An 88.5 mm aluminium camera housing lies in a half-round plastic cradle on an ROV and has to be gripped there from the open side. With the origin on the housing's axis, x up, y toward the cradle and z ahead, the cradle's open face is at y = 3. It has four M6 threads, at x = 72 and -59, z = -4 and 20. Space along the housing runs from z = -19 to 46. Camera and lamps weigh about 40 N and tilt from straight up to straight down, so they may pull out of the cradle or slide along it. The grip must not mark the paint or corrode in sea water. 24 are needed each year.

Since the load turns through 180 degrees, the part has to hold by squeezing, not just by shape. It is a half ring of acetal, milled as one profile 52 mm long, with a bore equal to the housing's 88.5 mm.

Its face stops at y = -3, which leaves 6 mm between it and the cradle. The screws therefore always tighten on the tube before the halves can meet. The ring is 11.75 mm thick, and 12 mm radii lead it into the lugs, where bending is worst.

Clearance holes of 6.6 mm match the cradle's threads. Counterbores of 13 mm take heads and washers down to a seat at y = -22, so 19 mm of plastic lie under each washer and the heads stand less than 2 mm proud of the lugs. All four screws go in from the open side, and the camera comes off without touching the tilt shaft.

The part in FreeCAD (millimetres):

```python
"""Camera clamp."""

import math

import FreeCAD as App
import Part
from FreeCAD import Vector

CLEAR = {3: 3.4, 4: 4.5, 5: 5.5, 6: 6.6}
CAMERA_D = 88.9
CLAMP_Z, CLAMP_TOP, CLAMP_FOOT, CLAMP_GAP, CLAMP_LUG, CLAMP_R = (-18, 34), 88, -70, 3, 28, 56
CLAMP_SCREWS = [(x, z) for x in (72, -59) for z in (-4, 20)]

STARBOARD = Vector(0, 1, 0)
PORT = Vector(0, -1, 0)
CLAMP_BORE = CAMERA_D - 0.4
HEAD_SEAT = 22
CLAMP_FILLET = 12
CAP_CLAMP_HOLES = [
    Part.makeCylinder(CLEAR[6] / 2, CLAMP_LUG, Vector(x, -CLAMP_GAP, z), PORT)
    for x, z in CLAMP_SCREWS
]
CAP_CLAMP_BORES = [
    Part.makeCylinder(13 / 2, CLAMP_R - HEAD_SEAT, Vector(x, -CLAMP_R, z), STARBOARD)
    for x, z in CLAMP_SCREWS
]


def clamp_blank():
    z = CLAMP_Z[0]

    # Fillets between the round body and the underside of the lugs
    fillet_y = -CLAMP_LUG - CLAMP_FILLET
    fillet_x = math.sqrt((CLAMP_R + CLAMP_FILLET) ** 2 - fillet_y ** 2)
    scale = CLAMP_R / (CLAMP_R + CLAMP_FILLET)
    body_x, body_y = fillet_x * scale, fillet_y * scale
    to_body = Vector(-fillet_x, -fillet_y, 0).normalize()
    to_mid = (to_body + Vector(0, 1, 0)).normalize() * CLAMP_FILLET
    mid_x, mid_y = fillet_x + to_mid.x, fillet_y + to_mid.y

    bore_r = CLAMP_BORE / 2
    bore_x = math.sqrt(bore_r ** 2 - CLAMP_GAP ** 2)

    foot_top = Vector(CLAMP_FOOT, -CLAMP_GAP, z)
    foot_low = Vector(CLAMP_FOOT, -CLAMP_LUG, z)
    left_lug = Vector(-fillet_x, -CLAMP_LUG, z)
    left_body = Vector(-body_x, body_y, z)
    right_body = Vector(body_x, body_y, z)
    right_lug = Vector(fillet_x, -CLAMP_LUG, z)
    top_low = Vector(CLAMP_TOP, -CLAMP_LUG, z)
    top_top = Vector(CLAMP_TOP, -CLAMP_GAP, z)
    right_bore = Vector(bore_x, -CLAMP_GAP, z)
    left_bore = Vector(-bore_x, -CLAMP_GAP, z)

    section = Part.Wire([
        Part.LineSegment(foot_top, foot_low).toShape(),
        Part.LineSegment(foot_low, left_lug).toShape(),
        Part.Arc(left_lug, Vector(-mid_x, mid_y, z), left_body).toShape(),
        Part.Arc(left_body, Vector(0, -CLAMP_R, z), right_body).toShape(),
        Part.Arc(right_body, Vector(mid_x, mid_y, z), right_lug).toShape(),
        Part.LineSegment(right_lug, top_low).toShape(),
        Part.LineSegment(top_low, top_top).toShape(),
        Part.LineSegment(top_top, right_bore).toShape(),
        Part.Arc(right_bore, Vector(0, -bore_r, z), left_bore).toShape(),
        Part.LineSegment(left_bore, foot_top).toShape(),
    ])
    return Part.Face(section).extrude(Vector(0, 0, CLAMP_Z[1] - CLAMP_Z[0]))


blank = clamp_blank()
holes = CAP_CLAMP_HOLES + CAP_CLAMP_BORES

piece = blank
for hole in holes:
    piece = piece.cut(hole)

result = piece.removeSplitter()
Part.show(result)
```
